- Job: holds a 98 g lithium battery pack in its tray, in every attitude, without rattling.
- Datum: the centre of the pack's free face, which is flat over 18.6 mm in x and 68 mm in y.
- Tray: two posts at x = ±23, y = 0, ending 1.4 mm above that face, with pilot holes for 2.9 mm screws with 5.5 mm heads.
- A foam pad, 26 x 20 mm and 2 mm thick when free, goes between strap and pack.
- Motor terminals begin 29.5 mm from the centre along x.
- Dry, inside a sealed capsule, beside a warm motor.
- Annual need: 40,000.

The posts stand 1.4 mm above the pack and the pad is 2 mm thick, so a flat strap squeezes the foam by 0.6 mm. That takes up the pack's tolerance and stops the rattle without a hard edge on a cell.

The strap is a plate 54 x 24 mm and 2 mm thick, with 3.2 mm holes at the posts. At 27 mm from the centre it stays 2.5 mm short of the motor's terminals. Between its screws it would bow under the foam, so two ribs 1.4 mm thick stand 2.9 mm above the plate. They raise its second moment of area from 16 to about 60 mm⁴ for very little plastic. They run 8 mm either side of the middle and leave room for the screw heads.

Because it lies beside the battery it is moulded in flame-retardant ABS, in a plain two-part tool.

CAD program (build123d, mm):

```python
"""Pack strap. Holds the pack down through a foam pad.

The underside lies on z = 0, 1.4 mm above the pack's face; the ribs point away from the pack.
STRAP_SCREWS_X counts from the pump's outlet; only the distance between the two screws is used.
"""

import math
from build123d import *

CLEAR_D = 3.2
STRAP_SCREWS_X = (-79.5, -125.5)
X = Vector(1, 0, 0)
Z = Vector(0, 0, 1)
CUT = Mode.SUBTRACT


def tan(degrees):
    return math.tan(math.radians(degrees))


def fin(at, way, along, length, t, height, draft=0.8):
    """A rib or block on a rectangle about a point; it narrows along its way by the draft."""
    foot, less = Plane(at, x_dir=along, z_dir=way), 2 * height * tan(draft)
    return Solid.make_loft([Wire.make_rect(length, t, foot), Wire.make_rect(length - less, t - less, foot.offset(height))], ruled=True)


span = STRAP_SCREWS_X[0] - STRAP_SCREWS_X[1]
with BuildPart() as strap:
    with BuildSketch():
        RectangleRounded(span + 8, 24, 4)
        with Locations((-span / 2, 0), (span / 2, 0)):
            Circle(CLEAR_D / 2, mode=CUT)
    extrude(amount=2)
    add([fin((0, y, 1.5), Z, X, span, 1.4, 3.4) for y in (-8, 8)])

result = strap.part
```
